A timing pulley needs a guide flange at each end of its teeth to keep the belt on. There are two a pulley, 60,000 a year, and one design should fit both ends.

The pulley is 23.75 mm over its teeth, which are 8 mm wide. Beside them is a seat 19 mm in diameter and 1.2 mm long, and the pulley's own metal is rolled over the flange there. The belt is 6.35 mm wide, and its back runs at a diameter of about 25.8 mm. It may wander against the flange at up to 1.3 m/s, so no edge may cut it. The whole pulley has to pass through a 36 mm hole when the motor is mounted. Use is indoors and dry.

Sheet is enough here, since the flange only steers the belt. It is stamped from 1.2 mm 5052-H32, which fills the seat's length and takes the dishing without cracking. The blank is dished first and pierced after, so forming cannot pull the 19 mm bore out of size.

The outside is 32 mm. That stands about 3 mm above the belt's back and leaves 2 mm all round in the 36 mm hole.

The ring is flat out to 25 mm, just past the tooth tips, so it lies square against the ends of the teeth. Beyond that it leans away from the belt by 10°, opening 0.6 mm at the rim. A wandering belt meets a slope there as it runs in and slides back, and it never touches the outer edge. Turned round, the same piece fits the other end.

The part in OpenSCAD (millimetres):

```openscad
// Pulley flange.

$fn = 96;

CHEEK_D = 32;
CHEEK_T = 1.2;
CHEEK_FLAT_D = 25;
CHEEK_FLARE = 10;
CHEEK_SEAT_D = 19;

// The belt's side of the flange and its far side, from one radius to another.
function belt_side(inner, outer) =
    let (knee = CHEEK_FLAT_D / 2)
    [[inner, 0], [knee, 0], [outer, (outer - knee) * tan(CHEEK_FLARE)]];

function far_side(inner, outer) =
    let (far_knee = CHEEK_FLAT_D / 2 - CHEEK_T * tan(CHEEK_FLARE / 2))
    [[inner, CHEEK_T], [far_knee, CHEEK_T], [outer, CHEEK_T + (outer - far_knee) * tan(CHEEK_FLARE)]];

module flange() {
    near = belt_side(CHEEK_SEAT_D / 2, CHEEK_D / 2);
    far = far_side(CHEEK_SEAT_D / 2, CHEEK_D / 2);
    rotate_extrude()
        polygon(concat(near, [for (i = [len(far) - 1 : -1 : 0]) far[i]]));
}

flange();
```
